The arched neck of a follower robot has plastic covers that can't carry load. This member inside them does, from the hinge to the head, and it also houses the head's cable.

Datum: the hinge pin; x forward, z up, in mm.
- Foot: passes x -13, z 9, rising at 80 degrees. Hinge plates are welded to both its sides. The covers leave a bore of 18.8 here.
- Upper end: x 332, z 361, rising at 22 degrees into the head.
- A lug for the bag frame is welded to its front, about x 25, z 110.
- A hand hole, 126 x 20, centred at x 243, z 367 and rising forward at 23 degrees, must stay free with its 2.2 wall.
- A 4 mm cable goes through, without its plugs.
- Loads, together: 210 N down at the upper end; 110 N down at x 368, through the lug.

Quantity: 1,000 a year.

Load and cable share one bore of 18.8 mm at the foot, so the answer is a tube: S355, 18 x 3 mm. Just above the hinge plates both loads give 210 x 0.344 + 110 x 0.380 = 114 N m. With a section modulus of 459 mm3 that is 248 MPa, against 355 at yield. A 2 mm wall would reach 314 and leave little for the welds.

The 12 mm bore passes the cable easily, with room for a rubber bush at each mouth.

All bends lie in one plane, so a simple bender makes it. The first is wide, 480 mm radius over 35 degrees. The second is tight, 120 mm over 23 degrees, and then the tube runs straight for 185 mm. This brings it under the hand hole with about 20 mm between them. The tube is zinc plated once its plates are welded on.

The model, in CadQuery:

```python
"""Spine. The origin is on the floor under the robot's wheel axle; the hinge pin is at x -393, z 165."""

import math
import cadquery as cq

neck_foot = (-406, 174)
neck_heading = 80
neck_bends = ((480, 35), (365, 60))  # radius, degrees
spine_bends, head_run = (neck_bends[0], (120, 23)), 221  # then straight to the head's centre
spine_d, spine_wall, spine_tail, spine_short = 18, 3, 17, 36
RIGHT = cq.Vector(0, -1, 0)


def way(degrees, r=1.0):
    return cq.Vector(r * math.cos(math.radians(degrees)), r * math.sin(math.radians(degrees)))


def xz(p):
    """A point of the side view, in space."""
    return cq.Vector(p.x, 0, p.y)


def station(bends, s):
    """The section plane s along the neck or spine: z runs along it, y forward and down."""
    p, heading = cq.Vector(*neck_foot), neck_heading
    for r, turn in bends:
        t = max(min(math.degrees(s / r), turn), 0)
        p += way(heading - t / 2, 2 * r * math.sin(math.radians(t / 2)))
        heading -= t
        s -= r * math.radians(t)
    return cq.Plane(origin=xz(p + way(heading, s)), xDir=RIGHT, normal=xz(way(heading)))


spine_knots = [0, *(sum(r * math.radians(t) for r, t in spine_bends[:k]) for k in (1, 2))]
spine_end = spine_knots[-1] + head_run - spine_short


def spine_path():
    def at(s):
        p = station(spine_bends, s).origin
        return p.x, p.z

    a, b, c = spine_knots
    return (
        cq.Workplane("XZ")
        .moveTo(*at(-spine_tail))
        .lineTo(*at(a))
        .threePointArc(at((a + b) / 2), at(b))
        .threePointArc(at((b + c) / 2), at(c))
        .lineTo(*at(spine_end))
    )


spine = (
    cq.Workplane(station(spine_bends, -spine_tail))
    .circle(spine_d / 2)
    .circle(spine_d / 2 - spine_wall)
    .sweep(spine_path())
)

result = spine
```
